A drone's arm folds down on this piece, which stands between two body plates 26 mm apart. Datum: centre of its underside, x outward, z up.
- Both plates are held by M3 screws at y = ±12. Two 2.5 mm pins at y = ±7.8 locate it on the lower plate.
- The arm's root, 23 mm wide, turns on an M3 bolt along y at x = 10, z = 4. Rubber rings in its sides need 0.1 mm of play a side.
- In flight the root bears on an upright face at x = 5, from z = 22 to 26. The load is 12 N upward, 197 mm from the bolt.
- Folded, a spur 9 mm wide reaches 12 mm inward from the bolt and must stop at z = 5.
- A latch on top needs an M4 thread 8 mm deep at the centre, and a 2.5 mm steel pin at y = 6.2.
- Motor leads pass in a bush for a 10 mm hole at z = 12.5.
- 1,200 a year, used outdoors.

The thrust moment is 12 N x 197 mm = 2.4 N m. It pushes the root against the top of the block with about 118 N and pulls the bolt outward with the same force. Two lugs share that. Each is 3.4 mm thick, so the bolt presses on it with about 6 MPa, which 6061-T6 carries easily.

The body is a slab 10 mm thick and 30 mm wide. Its side outline is milled first, lugs included, with a 4.5 mm radius at their root that a stout cutter can follow. The fork is then opened to 23.2 mm, which sets the play for the rubber rings. A notch 10 mm wide and 5 mm high in the foot gives the spur its roof to stop on.

The lead hole sits above the bolt, and the M4 hole runs down into it, so that thread has no blind end. The pivot hole is drilled and reamed to 3.05 mm through both lugs in a jig, which keeps them in line.

CAD program (CadQuery, mm):

```python
"""Hinge block."""

import cadquery as cq

TAP_DRILL = {2: 1.6, 2.5: 2.05, 3: 2.5, 4: 3.3}
RUN_OUT = 2  # drilled below a blind thread
LEAD_IN = 0.4
PIN_DRILL = 2.35
PIN_SEAT = 2.48
PIN_DEPTH = 5
BLOCK_T = 10
BLOCK_W = 30
BLOCK_H = 26
BLOCK_SCREW = 12
BLOCK_THREAD = 7.5
BLOCK_EDGE, BLOCK_DOWEL = 0.5, 7.8  # two dowels in its foot aim each arm
PIVOT_X, LUG_R, LUG_FILLET, PIVOT_D, FORK_W = 10, 4, 4.5, 3.05, 23.2
WAY_D = 10
BLOCK_WAY_Z = 12.5
SPUR_W = 9
SPUR_NOSE = 1
SPUR_PLAY = 0.5
LOCK_Y = 6.2

top = cq.Workplane("XY", origin=(0, 0, BLOCK_H))
foot = cq.Workplane(cq.Plane(origin=(0, 0, 0), xDir=(1, 0, 0), normal=(0, 0, -1)))


def tapped(body, plane, d, depth):
    return (
        body.copyWorkplane(plane)
        .pushPoints([(0, BLOCK_SCREW), (0, -BLOCK_SCREW)])
        .cboreHole(TAP_DRILL[d], d, depth, depth + RUN_OUT)
    )


def pin_seat(body, plane, points):
    return body.copyWorkplane(plane).pushPoints(points).cboreHole(PIN_DRILL, PIN_SEAT, PIN_DEPTH, PIN_DEPTH + 1)


block = (
    cq.Workplane("XZ")
    .moveTo(-BLOCK_T / 2, 0)
    .lineTo(PIVOT_X, 0)
    .threePointArc((PIVOT_X + LUG_R, LUG_R), (PIVOT_X, 2 * LUG_R))
    .lineTo(BLOCK_T / 2 + LUG_FILLET, 2 * LUG_R)
    .tangentArcPoint((BLOCK_T / 2, 2 * LUG_R + LUG_FILLET), relative=False)
    .lineTo(BLOCK_T / 2, BLOCK_H)
    .lineTo(-BLOCK_T / 2, BLOCK_H)
    .close()
    .extrude(BLOCK_W / 2, both=True)
    .faces("|Y")
    .edges()
    .chamfer(BLOCK_EDGE)
)

# the spur bears on this notch's roof
notch = cq.Workplane("XY").box(BLOCK_T, SPUR_W + 2 * SPUR_PLAY, LUG_R + SPUR_NOSE, centered=(True, True, False))
# LUG_R + SPUR_NOSE is the height of the roof
fork = cq.Workplane("XY", origin=(BLOCK_T / 2, 0, 0)).box(
    2 * PIVOT_X, FORK_W, BLOCK_H, centered=(False, True, False)
)
block = block.cut(notch).cut(fork)

block = (
    block.copyWorkplane(cq.Workplane("XZ", origin=(PIVOT_X, -BLOCK_W / 2, LUG_R)))
    .hole(PIVOT_D)
    .copyWorkplane(cq.Workplane("YZ", origin=(BLOCK_T / 2, 0, BLOCK_WAY_Z)))
    .cskHole(WAY_D, WAY_D + 2 * LEAD_IN, 90)
)

block = tapped(block, top, 3, BLOCK_THREAD)
block = tapped(block, foot, 3, BLOCK_THREAD)
block = block.copyWorkplane(top).hole(4, BLOCK_H - BLOCK_WAY_Z)  # the latch's shoulder screw
block = pin_seat(block, top, [(0, LOCK_Y)])
block = pin_seat(block, foot, [(0, BLOCK_DOWEL), (0, -BLOCK_DOWEL)])

result = block
```
